Background: a battery socket passes through the deck of a four-wheeled tunnel inspection robot, and this part keeps rain and spray out of the joint.

- Datum: the socket's centre, on the deck's top face.
- The socket's body is 15.6 × 8.2 mm and goes down through a deck opening of 16.2 × 8.8 mm.
- Its flange, 33 × 13 mm with round ends, is drawn down by two M3 screws at x = ±12.5 mm into closed holes.
- The deck has a recess under the flange, 33.6 × 13.6 mm and 1.0 mm deep. Round each screw a stop, 5.6 mm across, stands level with the deck, and the flange lands on both.
- The flange is thin plastic and must not bow.
- Outdoor use, -20 to 40 °C. 100 a year.

The stops fix the closed gap at 1.0 mm, so the only question is how thick and how soft the seal should be. Closed-cell foam 1.5 mm thick is squeezed by a third. It fills the unevenness of a printed deck with little force, so the thin flange stays flat between its two screws. Solid rubber squeezed as far would push much harder.

The opening is 15.7 × 8.3 mm, a close fit round the socket's body, which centres the gasket. The outline is 24 × 13 mm. It needn't go round the screws, because their holes are closed below. Two round notches of 2.9 mm radius clear the stops by 0.1 mm. The narrowest foam, between opening and notch, is 1.75 mm.

The outline is flat and needs no tool, so it is laser-cut from sheet.

The part in build123d (millimetres):

```python
"""Inlet gasket. Its underside is z = 0: the recess's floor, 1 mm below the deck's top face."""

from build123d import *

DECK_STOP_D = 5.6
XT60 = (15.6, 8.2, 7.2)  # XT60 plug: length, width, pin pitch
INLET_FLANGE = (33, 13, 1.5, 25)  # length, width, thickness, screw pitch
INLET_GASKET = (1.5, 1)  # foam: thickness, depth of its recess
SUB = Mode.SUBTRACT

with BuildPart() as gasket:
    with BuildSketch():
        RectangleRounded(INLET_FLANGE[3] - 1, INLET_FLANGE[1], 1.5)
        Rectangle(XT60[0] + 0.1, XT60[1] + 0.1, mode=SUB)
        with GridLocations(INLET_FLANGE[3], 0, 2, 1):
            Circle(DECK_STOP_D / 2 + 0.1, mode=SUB)
    extrude(amount=INLET_GASKET[0])

result = gasket.part
```
